We need a cover over the encoder at the back of a servo motor, sealed to IP65, 10,000 a year. Take the mounting face as zero. On it stand a register 66.9 mm across and 2 mm high and four M4 threads at radius 42.5, on the diagonals; a 67.5 x 1.5 O-ring goes round the register. The encoder and its plugs rise to 26 mm, and its leads loop out to radius 31.4. An M23 receptacle points straight up with its axis at 14 mm. It has a 25.8 mm square flange, four M2.5 screws on a 19.8 mm square and a 20 mm rear barrel. The cover may rise to 50 mm.

A closed cup with ears and a flat pad is a direct die casting. A380 with 2.5 mm in the roof is ample, since the cover carries only a connector.

It is 30 mm high outside and 27.5 inside, which clears the plugs by 1.5 mm. The outside has at least 1.5 degrees of draft. The mouth is turned: a groove 2 mm wide and 1.15 deep for the O-ring, then a 67 mm bore that drops over the register.

The pad is milled flat 39.5 mm from the axis. That leaves nearly 8 mm of metal or more at the receptacle's screws, so their threads, 5 mm deep, stay blind and cannot leak. The 20.5 mm hole is cored with a tapered pin and then bored. Four ears 4.8 mm thick take the M4 screws.

The part in build123d (millimetres):

```python
"""Encoder cover. The motor's axis is z and y is up; the mounting face, the brief's zero, is at z = 140, and the cover rises toward +z."""

from math import cos, radians, sin, tan
from build123d import *

STOCK = 0.5  # on cast faces that are machined
PITCH = {2: 0.4, 2.5: 0.45, 3: 0.5, 4: 0.7, 5: 0.8, 6: 1.0}
CLEAR = {2: 2.2, 3: 3.4, 4: 4.5, 5: 5.5}
DRILL_POINT = 140
GLAND_DEPTH = 1.15
GLAND_WIDTH = 2
PLATFORM_R = 39.5
PLATFORM_Z = 140
REGISTER_D = 67
REGISTER_Z = 142
EAR_CIRCLE_R, EAR_R, EAR_T = 42.5, 4.8, 4.8
COVER_Z, COVER_R, COVER_WALL, COVER_RIM_T, COVER_DRAFT = 170, 36.5, 2.5, 3, 1.5
PAD_W, PAD_HOLE = 29, 20.5
SIGNAL_Z = 154
SIGNAL_PITCH = 19.8
PAD_THREAD = 5  # blind


def polar(r, angle):
    return r * cos(radians(angle)), r * sin(radians(angle))


def lean(depth, draft):
    return depth * tan(radians(draft))


EARS = [polar(EAR_CIRCLE_R, a) for a in range(45, 360, 90)]
SIGNAL_SCREWS = [(x * SIGNAL_PITCH / 2, y * SIGNAL_PITCH / 2) for x, y in ((1, 1), (-1, 1), (-1, -1), (1, -1))]


def outline(points, plane=Plane.XY):
    """A sketch through points; a third number rounds that corner."""
    with BuildSketch(plane) as sketch:
        Polygon(*[p[:2] for p in points], align=None)
        for radius in sorted({p[2] for p in points if len(p) > 2}):
            corners = sketch.vertices()
            fillet([corners.sort_by_distance(p[:2])[0] for p in points if p[2:] == (radius,)], radius)
    return sketch.sketch


def profile(*points):
    """The half section of a round feature."""
    return outline(points, Plane.XZ)


def blind_thread(d, depth):
    """A tapped hole down from z = 0, drilled three pitches deeper."""
    core, drilled = (d - PITCH[d]) / 2, depth + 3 * PITCH[d]
    with BuildPart() as hole:
        revolve(profile((0, 0), (d / 2, 0), (d / 2, -depth), (core, -depth), (core, -drilled), (0, -drilled - core / tan(radians(DRILL_POINT / 2)))))
    return hole.part


def facing_rear(z, points):
    return [Location((x, y, z)) for x, y in points]


def facing_up(height, points):
    """Places (across, depth) on a face that looks up."""
    return [Location((x, height, z), (-90, 0, 0)) for x, z in points]


COVER_GLAND_R = REGISTER_D / 2 + GLAND_WIDTH
COVER_CUT = [
    (COVER_GLAND_R, PLATFORM_Z), (COVER_GLAND_R, PLATFORM_Z + GLAND_DEPTH), (REGISTER_D / 2 + 0.3, PLATFORM_Z + GLAND_DEPTH),
    (REGISTER_D / 2, PLATFORM_Z + GLAND_DEPTH + 0.3), (REGISTER_D / 2, REGISTER_Z + 1), (REGISTER_D / 2 - 1, REGISTER_Z + 2),
]
PAD_SCREWS = [(x, SIGNAL_Z + z) for x, z in SIGNAL_SCREWS]


def pad_core(inner, outer):
    """The tapered pin that cores the receptacle's hole, between two heights."""
    r = [PAD_HOLE / 2 - 0.3 + lean(y - PLATFORM_R, 3) for y in (inner, outer)]
    with BuildPart() as pin:
        with Locations(facing_up(inner, [(0, SIGNAL_Z)])):
            Cone(*r, outer - inner, align=(Align.CENTER, Align.CENTER, Align.MIN))
    return pin.part


def encoder_cover_casting():
    mouth, length, inner = PLATFORM_Z - STOCK, COVER_Z - PLATFORM_Z + STOCK, REGISTER_D / 2 - 0.25
    pin = pad_core(inner - 4, PLATFORM_R + 2)
    with BuildPart() as casting:
        revolve(profile(
            (0, mouth), (PLATFORM_R, mouth), (PLATFORM_R - 0.2, PLATFORM_Z + COVER_RIM_T), (COVER_R, PLATFORM_Z + COVER_RIM_T, 1),
            (COVER_R - lean(length, COVER_DRAFT), COVER_Z, 2.5), (0, COVER_Z)))
        with BuildSketch(Plane.XY.offset(mouth)):
            with PolarLocations(EAR_CIRCLE_R - EAR_R, 4, 45):
                SlotCenterToCenter(2 * EAR_R, 2 * EAR_R)
        extrude(amount=EAR_T + STOCK, taper=3)
        with BuildSketch(Plane.XY.offset(mouth)):
            with Locations((0, PLATFORM_R + 1.1)):
                RectangleRounded(PAD_W + 1, PLATFORM_R / 2, 2, align=(Align.CENTER, Align.MAX))
        extrude(amount=length, taper=COVER_DRAFT)
        revolve(profile((0, mouth), (inner, mouth), (inner - lean(length, 1.8), COVER_Z - COVER_WALL, 1.5), (0, COVER_Z - COVER_WALL)), mode=Mode.SUBTRACT)
        add(pin, mode=Mode.SUBTRACT)
    return casting.part


with BuildPart() as cover:
    add(encoder_cover_casting())
    split(bisect_by=Plane.XY.offset(PLATFORM_Z), keep=Keep.TOP)
    split(bisect_by=Plane.XZ.offset(-PLATFORM_R), keep=Keep.TOP)
    revolve(profile((0, PLATFORM_Z), *COVER_CUT, (0, COVER_CUT[-1][1])), mode=Mode.SUBTRACT)
    with Locations(facing_rear(PLATFORM_Z + EAR_T, EARS)):
        Hole(CLEAR[4] / 2, EAR_T)
    with Locations(facing_up(PLATFORM_R, [(0, SIGNAL_Z)])):
        Hole(PAD_HOLE / 2, 12)
    with Locations(facing_up(PLATFORM_R, PAD_SCREWS)):
        add(blind_thread(2.5, PAD_THREAD), mode=Mode.SUBTRACT)

result = cover.part
```
